Each leg of a small robot hangs from a horizontal plate that a servo turns from above; 200 of these plates are needed a year, for indoor use. With the datum on the leg's middle, x forward and y outward, the servo axis is at y -1.3, and its two-arm horn lies under the plate along y, with a 7.2 mm hub rising 3.7 mm above the arms, a screw hole 8 mm out on each arm, and the servo's fixed collar ending 4.5 mm above the plate's underside. From below come 4 mm thick plates: two with pairs of 5 mm tabs at x ±7.2, centred on y 19.5 and y -19.5, and one with a single 5 mm tab at x 0, y 23.5; the servo stalls at 0.18 N·m, and standing on one leg tips the plate sideways with 0.12 N·m.

The collar leaves 4.5 mm above the horn, so a 4 mm sheet fits with 0.5 mm to spare. I use birch plywood, laser-cut, 25 x 47 mm.

The weak line runs across the 7.4 mm hub hole, where 17.6 mm of width remains. The section modulus is 17.6 x 4² / 6 = 47 mm³, so 0.12 N·m gives 2.6 MPa, which is low for birch plywood.

If the screws alone carry the stall torque, each takes 0.18 / 0.016 = 11 N. Their pilot holes are 1 mm, for 1.4 mm tapping screws driven from below.

The hanging plates at both ends sit in open edge notches. The one at y 19.5 has another plate outside it, so its two tabs get closed mortises, and 2 mm of wood stays between these and the middle notch. All have 0.15 mm of play for glue.

The part in CadQuery (millimetres):

```python
"""Yoke top."""

import cadquery as cq

T = 4  # birch plywood; every notch and mortise follows the sheet's measured thickness
FIT = 0.15  # play of a glued tab in its notch or mortise
HUB_D = 7.2
HUB_HOLE = HUB_D + 0.2
HORN_SCREW_R = 8
HORN_SCREW_PILOT = 1
LEG_IN = 13  # the side plates' inner faces, from the middle
LEG_OUT = LEG_IN + T
PLATE_TAB_W = 5
FLANGE_T = 0.5
FORK_IN = LEG_OUT + FLANGE_T
FORK_OUT = FORK_IN + T
YOKE_W, YOKE_OFFSET = 25, 1.3  # the leg's middle lies this far outside the swivel axis
CHEEK_TAB_W, CHEEK_TAB_X = 5, 7.2


tabs = (-CHEEK_TAB_X, CHEEK_TAB_X)
top = (
    cq.Workplane("XY")
    .moveTo(0, T / 2)
    .rect(YOKE_W, 2 * FORK_OUT + T)
    .extrude(T)
    .pushPoints([(x, FORK_IN + T / 2) for x in tabs])
    .rect(CHEEK_TAB_W + FIT, T + FIT)
    .cutBlind(T)
    .pushPoints([(x, -FORK_OUT) for x in tabs])
    .rect(CHEEK_TAB_W + FIT, 2 * T)
    .cutBlind(T)
    .pushPoints([(0, FORK_OUT + T)])
    .rect(PLATE_TAB_W + FIT, 2 * T)
    .cutBlind(T)
    .pushPoints([(0, -YOKE_OFFSET)])
    .circle(HUB_HOLE / 2)
    .cutBlind(T)
    .pushPoints([(0, y - YOKE_OFFSET) for y in (-HORN_SCREW_R, HORN_SCREW_R)])
    .circle(HORN_SCREW_PILOT / 2)
    .cutBlind(T)
)

result = top
```
